A robot traces lines on a curved metal plate, and this piece holds up the plate's left edge. Origin: the stand's top face, at the piece's outer face, in the middle of the stand's length; x points inward, y along the stand.

The plate is 3 mm thick. Its underside runs level at z = 29.5 up to y = 32, turns up through a 28 mm radius to 42 degrees, then passes over an arch of radius 83.5 about y = 114.6, z = -18. M4 screws come down through it at x = 4, y = -150 and 20. The stand has M5 threads at x = 14, y = ±145, and is 330 mm long.

Beginners will shove the arch sideways with 100 N. The shape has to hold, because the taught path depends on it. 300 a year.

The top edge has to follow the plate's underside closely, so I mill the cheek from 6061 aluminium, where that curve is just a cutter path. It is an upright wall along the stand, 318 mm long and 65.5 mm high at the arch.

The wall is 8 mm thick, which centres the M4 threads at x = 4 with 2 mm of metal either side. They are about 10 mm deep and lie in the level stretch; the arch simply rests on the edge.

A foot 10 mm high turns inward to x = 20, so its screws hide under the plate. An M5 head at x = 14 clears the wall by 1.7 mm. An inward shove of 100 N at 65 mm tips the cheek about the foot's edge, 6 mm from the screws. The arch's top is only 30 mm along from the screw at y = 145, and the cheek twists too easily to pass much on to the other, so I count on that one alone: 6.5 / 0.006 = 1080 N, which M5 holds easily.

CAD program (CadQuery, mm):

```python
"""Left path cheek."""

import math
import cadquery as cq

CLEAR = {3: 3.4, 4: 4.5, 5: 5.5, 6: 6.6, 8: 9, 10: 11}  # ISO 273, medium

SIDE_STAND = 330
CHEEK_WALL = 8
CHEEK_FOOT = (20, 10)
CHEEK_SCREWS = (-145, 145)
PATH_SHEET = 3.04
PATH_SCREWS = (-150, 20)
PATH = [(-178, 31), (42, 31, 25), (102, 85, 83.5), (163.5, 52.3)]  # the plate's middle: flat, a hollow bend, the arch


def underside():
    """The corners of the plate's lower face."""
    headings = [math.atan2(q[1] - p[1], q[0] - p[0]) for p, q in zip(PATH, PATH[1:])]
    corners = []
    for point, a, b in zip(PATH, headings[:1] + headings, headings + headings[-1:]):
        shift = PATH_SHEET / 2 / math.cos((b - a) / 2)
        middle = (a + b) / 2
        corners.append((point[0] + shift * math.sin(middle), point[1] - shift * math.cos(middle)))
    return corners


y0, y1 = -SIDE_STAND / 2, SIDE_STAND / 2 - 12
start, hollow, arch, end = underside()

# the wall, cut to length after its top is rounded
wall = (
    cq.Workplane("YZ")
    .polyline([(start[0], 0), start, hollow, arch, end, (end[0], 0)])
    .close()
    .extrude(CHEEK_WALL)
    .edges(cq.selectors.NearestToPointSelector((CHEEK_WALL / 2, *hollow)))
    .fillet(PATH[1][2] + PATH_SHEET)
    .edges(cq.selectors.NearestToPointSelector((CHEEK_WALL / 2, *arch)))
    .fillet(PATH[2][2])
    .intersect(
        cq.Workplane("XY", origin=(0, y0, 0)).box(CHEEK_WALL, y1 - y0, 100, centered=False)
    )
)

foot = cq.Workplane("XY", origin=(0, y0, 0)).box(CHEEK_FOOT[0], y1 - y0, CHEEK_FOOT[1], centered=False)

foot_holes = (
    cq.Workplane("XY")
    .pushPoints([((CHEEK_WALL + CHEEK_FOOT[0]) / 2, y) for y in CHEEK_SCREWS])
    .circle(CLEAR[5] / 2)
    .extrude(CHEEK_FOOT[1])
)

path_holes = (
    cq.Workplane("XY", origin=(0, 0, PATH[0][1]))
    .pushPoints([(CHEEK_WALL / 2, y) for y in PATH_SCREWS])
    .circle(4 / 2)
    .extrude(-12)
)

result = wall.union(foot).cut(foot_holes).cut(path_holes)
```
